A robot vacuum has a lift-off cover over its flat deck. Datum: centre of the deck's top face; y points rearward, z up.

- Stay within the deck's 276 mm edge and 5 mm above it.
- Centre on the deck's raised ring: 263 to 267 mm across, 1.6 mm high.
- Hold four magnets, 6 x 2 mm, over those flush in the deck at (±60, -92) and (±86, 88).
- Carry a button and its 35 mm bezel at (0, -25): the bezel's foot at z = 1, the button's at z = 2 until a press brings it down 1 mm. The button's 4 mm stem passes down through a 39 mm hole in the deck.
- Keep the dust box from rising. Its lid lies at z = -0.4, in an opening of the deck that begins at y = -18.5 and runs into that hole.
- Clear a filler plug at (30, 112.5), 20 mm across and 1.6 mm high.
- Take a 20 N thumb press on the button.
- Lift off by fingernail; show no production marks on top.
- 50,000 a year.

The cover is a large, thin, visible plate, so I mould it in ABS and gate it underneath, on the front half of the button's well, where the gate's stub is clear of the dust box's lid.

The skin is 2 mm thick and its underside lies 2 mm above the deck, which clears the filler plug by 0.4 mm. Twelve radial ribs, 1.2 mm thick, stiffen it and stop 0.2 mm short of the deck. The rim stands on the deck, just outside the centring ring.

The button's well reaches through the deck's hole to 0.05 mm above the dust box's lid, so the box can't rise. Thumb force mustn't go into that lid. A ring 42 mm across inside, wider than the hole, therefore stands on the deck round the front and sides of the well and takes it. A second ring, 98 mm across inside, joins the ribs' inner ends and passes the front of the first with 1.8 mm of the mould's steel between them. At 94.8 mm that steel would be a fin 0.2 mm thick and 1.8 mm high, which would soon break.

Four bosses hold the magnets 0.1 mm above their partners. A notch at the back, 26 mm wide and 1.4 mm high, takes a fingernail. Three shallow arcs decorate the top.

CAD program (build123d, mm):

```python
"""Top disc. The button's well holds the dust box down, and a ring round it takes a finger's force to the deck.
Here z counts from the floor, 61 mm below the deck's top face."""

import math
from build123d import *

WALL, THIN, LEAD_IN = 2.0, 1.6, 0.3
DRAFT = 1.0
FINE_DRAFT = 0.5
MAGNET_D = 6
MAGNET_H = 2
HEIGHT = 65
DECK_Z = 59
DECK_TOP = 61
DISC_R = 136
BUTTON_Y = -25
BEZEL_D = 35
BUTTON_WELL_Z = 62
WAVE_Y, WAVE_RADII = 9, (7, 13, 19)  # arcs sunk in the top disc
DISC_MAGNETS = [(60, -92), (86, 88)]
SIDES = (-1, 1)
WAYS = {"x": Vector(1, 0, 0), "y": Vector(0, 1, 0), "z": Vector(0, 0, 1)}
FRAMES = {"x": Plane.YZ, "y": Plane.XZ, "z": Plane.XY}


def outline(corners):
    """A face through corners (u, v), or (u, v, radius) where one is rounded."""
    with BuildSketch() as sketch:
        Polygon(*[corner[:2] for corner in corners], align=None)
        for u, v, *radius in corners:
            if radius:
                fillet(sketch.vertices().sort_by_distance((u, v, 0))[0], radius[0])
    return sketch.face()


def oblong(u, v, r=0):
    """A rectangle between two values of u and of v."""
    (u0, u1), (v0, v1) = sorted(u), sorted(v)
    with BuildSketch() as sketch:
        with Locations(((u0 + u1) / 2, (v0 + v1) / 2)):
            RectangleRounded(u1 - u0, v1 - v0, r) if r else Rectangle(u1 - u0, v1 - v0)
    return sketch.face()


def disc(at, d):
    return Pos(*at[:2]) * Face(Wire.make_circle(d / 2))


def drafted(face, span, draft=DRAFT, along="z"):
    """A face extruded from span[0] to span[1]; it shrinks on the way by the draft."""
    way = WAYS[along]
    solid = Solid.extrude(Pos(way * span[0]) * (FRAMES[along] * face), way * (span[1] - span[0]))
    sides = [side for side in solid.faces() if abs(side.normal_at().dot(way)) < 1e-6]
    return solid.draft(sides, Plane(way * span[0], z_dir=way * (span[1] - span[0])), draft) if draft else solid


def block(x, y, z, draft=DRAFT, r=0, along="z"):
    """A drafted block; along its pull the first value is its root."""
    u, v, span = {"x": (y, z, x), "y": (x, z, y), "z": (x, y, z)}[along]
    return drafted(oblong(u, v, r), span, draft, along)


def post(at, d, span, draft=FINE_DRAFT, along="z"):
    """A drafted round post or bore, d across at span[0]."""
    return drafted(disc(at, d), span, draft, along)


def turned(profile, half_span=180, facing=0):
    """A profile (r, z) revolved about z, half_span to each side of a bearing counted from the front (-y)."""
    return Rot(0, 0, facing - 90 - half_span) * Solid.revolve(Plane.XZ * outline(profile), 2 * half_span, Axis.Z)


def seat(at, d, span, draft=0, along="z"):
    """A bore with a lead-in at span[0]."""
    mouth, end = span
    return post(at, d, span, draft, along).fuse(post(at, d + 2 * LEAD_IN, (mouth, mouth + math.copysign(LEAD_IN + 0.2, end - mouth)), 40, along))


def about(middle, size):
    return middle - size / 2, middle + size / 2


def pairs(points):
    """Each point on the left and on the right."""
    return [(side * x, *rest) for x, *rest in points for side in SIDES]


def nail_notch():
    """At the back of the top disc, to lift it by."""
    return block(about(0, 26), (DISC_R - 5, DISC_R + 1), (DECK_TOP, DECK_TOP + 1.4), 3)


under = HEIGHT - WALL
with BuildPart() as top:
    add(turned([(0, under), (DISC_R - 2.5, under), (DISC_R - 2.4, DECK_TOP), (DISC_R, DECK_TOP), (DISC_R - 0.2, HEIGHT, 2.5), (0, HEIGHT)]))
    add([*[Rot(0, 0, angle) * block((49.6, 128), about(0, 1.2), (under, DECK_TOP + 0.2)) for angle in range(0, 360, 30)],
         turned([(49, under), (50.2, under), (50.15, DECK_TOP + 0.2), (49.05, DECK_TOP + 0.2)]),  # joins the ribs, 1.8 mm clear of the well's ring for the mould's steel
         *[post(at, MAGNET_D + 3, (under, DECK_TOP + 0.1)) for at in pairs(DISC_MAGNETS)],
         post((0, BUTTON_Y), BEZEL_D + 3.5, (under, DECK_Z + THIN + 0.05), DRAFT),
         Pos(0, BUTTON_Y) * turned([(21, under), (22.2, under), (22.15, DECK_TOP), (21.05, DECK_TOP)])])
    add([post((0, BUTTON_Y), BEZEL_D + 0.1, (BUTTON_WELL_Z, HEIGHT), 0), post((0, BUTTON_Y), 12, (DECK_Z, HEIGHT), 0), nail_notch(),
         *[seat(at, MAGNET_D + 0.1, (DECK_TOP + 0.1, DECK_TOP + 0.1 + MAGNET_H)) for at in pairs(DISC_MAGNETS)],
         *[Pos(0, WAVE_Y) * turned([(r - 1.1, HEIGHT - 0.5), (r + 1.1, HEIGHT - 0.5), (r + 1.4, HEIGHT), (r - 1.4, HEIGHT)], 45, 180) for r in WAVE_RADII]], mode=Mode.SUBTRACT)

result = top.part
```
